Under a spraying drone's tank, one fitting must feed two pumps. Datum: where the pumps' common axis crosses the outlet's axis.
- The tank's flange, 64 x 60 mm, is 29.5 from the datum. Four M4 screws, 50 x 46 apart.
- An O-ring, 46 x 2, seals there, around a strainer whose rim is 42 across and 2 thick.
- The pumps screw in from opposite sides with 26 x 2 mm threads. Their necks end 16 from the datum and their shoulders stand at 32. Each has a 2 mm gasket, to be squeezed by a fifth.
- With the gaskets tight, both pumps' hoses must point the same set way: 60° from the outlet's axis, measured from the tank's side.
- Each pump weighs 0.75 kg and hangs on its thread, also at 3 g.
- 9 litres a minute to each pump; crop chemicals. 20,000 a year.

Glass-filled polypropylene stands the chemicals and is stiff enough to carry the pumps, so the tee is one moulding.

A funnel narrows from the strainer to a 16.5 mm throat and meets the cross bore between the two pump necks. The flange is 4.5 mm thick. Its face has a recess 2.1 mm deep for the strainer's rim, and around it a groove 1.6 mm deep, which squeezes the 2 mm O-ring by a fifth.

The cross tube is 31.5 mm outside and ends 30.4 mm from the middle. That leaves 1.6 mm for each gasket under the pump's shoulder. At 3 g a pump's weight puts only about 1 MPa on the tube's end.

A moulded thread would need unscrewing cores, and its start would have to match the pumps'. I mould plain bores and tap them in a jig, in phase with the pumps' threads, so the hoses point the right way when the gaskets are tight.

The model, in CadQuery:

```python
"""Outlet tee."""

import cadquery as cq
from math import radians, tan

DRAFT, FINE_DRAFT, DRILL_POINT = 1, 0.6, 118
TAPER = tan(radians(FINE_DRAFT))  # of moulded seats
GASKET_T = 2
OUTLET_END = 34
TEE_FLANGE, TEE_BOLTS, TEE_T, TEE_SEAL_R, SIEVE_RIM = (64, 60), (50, 46), 4.5, 24, 42
TEE_FACE = OUTLET_END - TEE_T
TEE_D = 31.5
SUCTION_D = 26
SUCTION_Z = (16, 32)
PLASTIC_PITCH = 2
TEE_END = SUCTION_Z[1] - 0.8 * GASKET_T
TEE_THREAD = TEE_END - 3.6  # a counterbore clears the run-out of the pump's thread


def turned(profile):
    """A profile of (radius, z), revolved about z."""
    return cq.Workplane("XZ").polyline(profile).close().revolve(360, (0, 0, 0), (0, 1, 0))


def turned_across(profile):
    """A profile of (radius, y), revolved about y."""
    return cq.Workplane("XY").polyline(profile).close().revolve(360, (0, 0, 0), (0, 1, 0))


def tee_flange():
    x, y, under = TEE_FLANGE[0] / 2, TEE_FLANGE[1] / 2, TEE_FACE - TEE_T
    plan = [(-x, y - 0.5), (0, y), (x, y - 0.5), (x, 0.5 - y), (0, -y), (-x, 0.5 - y)]
    section = [(-2 * x, under + 2 * x * TAPER), (0, under), (2 * x, under + 2 * x * TAPER), (2 * x, TEE_FACE), (-2 * x, TEE_FACE)]
    return (
        cq.Workplane("XY", origin=(0, 0, under - 1))
        .polyline(plan).close().extrude(TEE_T + 2)
        .edges("|Z and (<X or >X)").fillet(7)
        .intersect(cq.Workplane("XZ").polyline(section).close().extrude(2 * y, both=True))
    )


def tee_cores():
    """The funnel down to the cross bore with the strainer's seat, the O-ring's groove and the screw holes."""
    rim, seat = SIEVE_RIM / 2 + 0.2, TEE_FACE - 2.1
    funnel = turned([(0, 0), (8, 0), (8.4, 14), (rim - 3.2, seat), (rim, seat), (rim + 0.05, TEE_FACE), (0, TEE_FACE)])
    groove = (
        cq.Workplane("XY", origin=(0, 0, TEE_FACE - 1.6))
        .circle(TEE_SEAL_R + 1.2).circle(TEE_SEAL_R - 1.4).extrude(1.6)
    )
    depth = TEE_T - 20 * TAPER
    pin = cq.Solid.makeCone(
        2.3, 2.3 - depth * tan(radians(DRAFT)), depth, cq.Vector(0, 0, TEE_FACE), cq.Vector(0, 0, -1)
    )
    screw_holes = cq.Workplane("XY").rarray(*TEE_BOLTS, 2, 2).eachpoint(lambda loc: pin.moved(loc))
    return [funnel, groove, screw_holes]


def tee_cross_bore():
    mouth, bore = (SUCTION_D + 0.5) / 2, (SUCTION_D - 2.6) / 2
    run_out = TEE_END - TEE_THREAD
    return turned_across([
        (0, 0),
        (bore - TEE_END * TAPER, 0),
        (bore - run_out * TAPER, TEE_THREAD),
        (mouth - run_out * tan(radians(DRAFT)), TEE_THREAD),
        (mouth, TEE_END),
        (0, TEE_END),
    ])


def tee_hole():
    """Tapped in a jig, in phase with the pumps' threads, so that both hoses point 60 degrees from z, toward -x, when the gaskets are tight."""
    r, thread = (SUCTION_D - PLASTIC_PITCH) / 2, 14
    depth = thread + 3 * PLASTIC_PITCH
    return turned_across([
        (0, TEE_THREAD),
        (SUCTION_D / 2, TEE_THREAD),
        (SUCTION_D / 2, TEE_THREAD - thread),
        (r, TEE_THREAD - thread),
        (r, TEE_THREAD - depth),
        (0, TEE_THREAD - depth - r / tan(radians(DRILL_POINT / 2))),
    ])


def make_outlet_tee():
    under = TEE_FACE - TEE_T
    tee = (
        turned([(0, 0), (11.4, 0), (11.4, 13), (22, under + 1), (0, under + 1)])
        .union(tee_flange())
        .union(cq.Workplane("XZ").circle(TEE_D / 2).extrude(TEE_END, both=True))
    )
    for core in tee_cores():
        tee = tee.cut(core)
    for cutter in (tee_cross_bore(), tee_hole()):
        tee = tee.cut(cutter).cut(cutter.mirror("XZ"))
    return tee


result = make_outlet_tee()
```
